- Job: the front shell of a hand-held impact driver. It encloses the striking parts, carries the output shaft's bush and keeps the gear case seated. 50,000 a year.
- Datum: the point on the bit's axis where the housing's front face crosses it; forward is plus. That face leans back 24° toward the top.
- Housing: four 2.3 mm pilot holes, 16 mm deep, 20 mm up or down and 20 mm to each side of the axis.
- Gear case: 46.5 mm spigot ending at +18, with a 44 x 1.5 O-ring at +14 to +16. It must be pressed rearward.
- Bush: 14 x 18 x 10 mm, from +35 to +45, then a 14 x 1.5 O-ring to +47.
- Rotating parts: 38 mm across, up to +34. A 15 x 21 x 1 mm thrust washer lies between them and the face at +35. The chuck sleeve starts at +49.5.
- Loads: bush reactions, and a 1 m drop on the nose. The user's push bypasses this part.
- Grease inside, dust outside. The whole tool may weigh 1.1 kg, so this part should stay under 80 g.

A shell that holds a bush true, takes knocks and stays under 80 g suits die-cast aluminium A380. At about 26 cm³ it weighs 70 g; zinc would weigh 170 g.

The bush seat, 18 mm, and the spigot's register, 46.6 mm, are bored after casting so that they share one axis. The 47.4 mm mouth behind the register is bored in the same setting, because a core cannot cleanly leave a straight face up to 22 mm long. Casting it with 2° of draft would thin the wall ahead of the upper ears from 1.4 to 1.1 mm. The register ends in a shoulder at +18, which presses the gear case rearward. If the rear face met the housing at the same moment, the shoulder would only touch. That face therefore stands 0.3 mm clear of the housing, so that the screws press the shoulder home first. The spigot's O-ring lies ahead of this gap and keeps the grease in and dust out of it. In a drop on the nose, the gear case takes the blow until the gap closes.

The bush needs a stiff ring, but a solid nose would be a thick lump. A 10 mm deep pocket, open to the rear, therefore separates the 2.5 to 3.2 mm wall round the bush from the outer cone.

Four ears carry 19 mm tapping screws. Each ear is 6.2 mm long, which with the 0.3 mm gap leaves 12.5 mm of screw in the housing. Flutes ahead of the ears clear heads and driver. They thin the wall to about 1.4 mm ahead of the upper pair and 1.7 mm ahead of the lower, so the drop test should look there first.

The model, in FreeCAD:

```python
"""Hammer case. Its z runs forward along the bit's axis and its x up; the brief's datum is at z = 92.5."""

import math
import FreeCAD as App
import Part
from FreeCAD import Vector

SEAM_X, SEAM_SLANT = 92.5, 24  # joint between housing and hammer case
SEAM_GAP = 0.3  # the rear face stands this far ahead of the housing's, so that the screws press the register's shoulder home
EAR, EAR_R, EAR_LENGTH = 20, 4.3, 6.5  # the four nose screws stand at +-EAR in x and y; the length includes the gap
MOTOR_X = 59
BARREL_LENGTH = 51.5
SPIGOT_R = 23.25
CASE_OUTSIDE = [(27.3, 76), (26.4, 104), (25.4, 114), (22.8, 130), (17.8, 130), (16.8, 141)]
MOUTH_R, REGISTER_R, REGISTER_X, SEAL_R = 23.7, SPIGOT_R + 0.05, MOTOR_X + BARREL_LENGTH, 8.3  # mouth and register are bored; the register's shoulder presses the gear case rearward
BUSH_X, BUSH = 127.5, (14, 18, 10)  # bush to ISO 2795, thin series, sold oversize for an H7 seat and an f7 journal
CASE_BORE = [(MOUTH_R, 70), (MOUTH_R, 104.2), (REGISTER_R, 105.4), (REGISTER_R, REGISTER_X), (21.8, REGISTER_X), (20.3, BUSH_X), (15.3, BUSH_X), (14.2, 137.5), (12.2, 137.5),
             (11.5, BUSH_X), (BUSH[1] / 2, BUSH_X), (BUSH[1] / 2, 137.5), (SEAL_R, 137.5), (SEAL_R, 139.5), (7.3, 139.5), (7.3, 143)]
SEAM = App.Placement(Vector(0, 0, SEAM_X + SEAM_GAP), App.Rotation(Vector(0, 1, 0), SEAM_SLANT))
ORIGIN, Z = Vector(0, 0, 0), Vector(0, 0, 1)


def seam_at(y):
    return SEAM_X - y * math.tan(math.radians(SEAM_SLANT))


def polar(r, degrees):
    return r * math.cos(math.radians(degrees)), r * math.sin(math.radians(degrees))


def turned(profile, rounds=()):
    """A profile (radius, z) revolved about Z; rounds: (corner, radius)."""
    radii = dict(rounds)
    points = [Vector(r, 0, z) for r, z in profile]
    edges = []
    last = points[0]
    for k in range(1, len(points)):
        corner = points[k]
        radius = radii.get(profile[k])
        if radius is None:
            edges.append(Part.LineSegment(last, corner).toShape())
            last = corner
            continue
        back = (points[k - 1] - corner).normalize()
        ahead = (points[(k + 1) % len(points)] - corner).normalize()
        half = back.getAngle(ahead) / 2
        start = corner + back * (radius / math.tan(half))
        end = corner + ahead * (radius / math.tan(half))
        middle = corner + (back + ahead).normalize() * (radius / math.sin(half) - radius)
        edges.append(Part.LineSegment(last, start).toShape())
        edges.append(Part.Arc(start, middle, end).toShape())
        last = end
    edges.append(Part.LineSegment(last, points[0]).toShape())
    return Part.Face(Part.Wire(edges)).revolve(ORIGIN, Z, 360)


reach = math.hypot(EAR, EAR)
case = turned([(0, CASE_OUTSIDE[0][1]), *CASE_OUTSIDE, (0, CASE_OUTSIDE[-1][1])], zip(CASE_OUTSIDE[1:], (60, 60, 1.8, 1, 4.5)))
case = case.rotated(ORIGIN, Z, 45)  # puts the seam edge of the turned faces under an ear and its flute
for angle in (45, 135, 225, 315):
    front = seam_at(polar(reach, angle)[0]) + EAR_LENGTH
    rear_r = EAR_R + 0.15
    front_r = rear_r - 10 * math.tan(math.radians(2))
    # a drafted half-round end and the straight part that runs into the case
    tip = Part.makeCone(rear_r, front_r, 10, ORIGIN, Z, 180).rotated(ORIGIN, Z, -90).translated(Vector(reach, 0, front - 10))
    root = Part.Face(Part.makePolygon([
        Vector(reach - 4, -rear_r, front - 10),
        Vector(reach - 4, rear_r, front - 10),
        Vector(reach - 4, front_r, front),
        Vector(reach - 4, -front_r, front),
        Vector(reach - 4, -rear_r, front - 10),
    ])).extrude(Vector(4, 0, 0))
    ear = tip.fuse(root).removeSplitter()
    screw = Part.makeCone(1.6, 1.95, 11, Vector(reach, 0, front - 11))
    # the flute that clears the screw's head
    flute = Part.makeLoft(
        [
            Part.Wire(Part.makeCircle(r, Vector(out, 0, z), Z))
            for z, out, r in ((front, reach, 3), (111, reach - 0.1, 3.2), (131, 23.2, 1.5))
        ],
        True,
        True,
    )
    ear, screw, flute = (tool.rotated(ORIGIN, Z, angle) for tool in (ear, screw, flute))
    case = case.fuse(ear).cut(screw).cut(flute)

case = case.cut(turned([(0, CASE_BORE[0][1]), *CASE_BORE, (0, CASE_BORE[-1][1])], [(CASE_BORE[k], 0.8) for k in (5, 7, 8)]))
behind = Part.makeBox(100, 100, 60, Vector(-50, -50, -60))
behind.Placement = SEAM
case = case.cut(behind).removeSplitter()

result = case
Part.show(result)
```
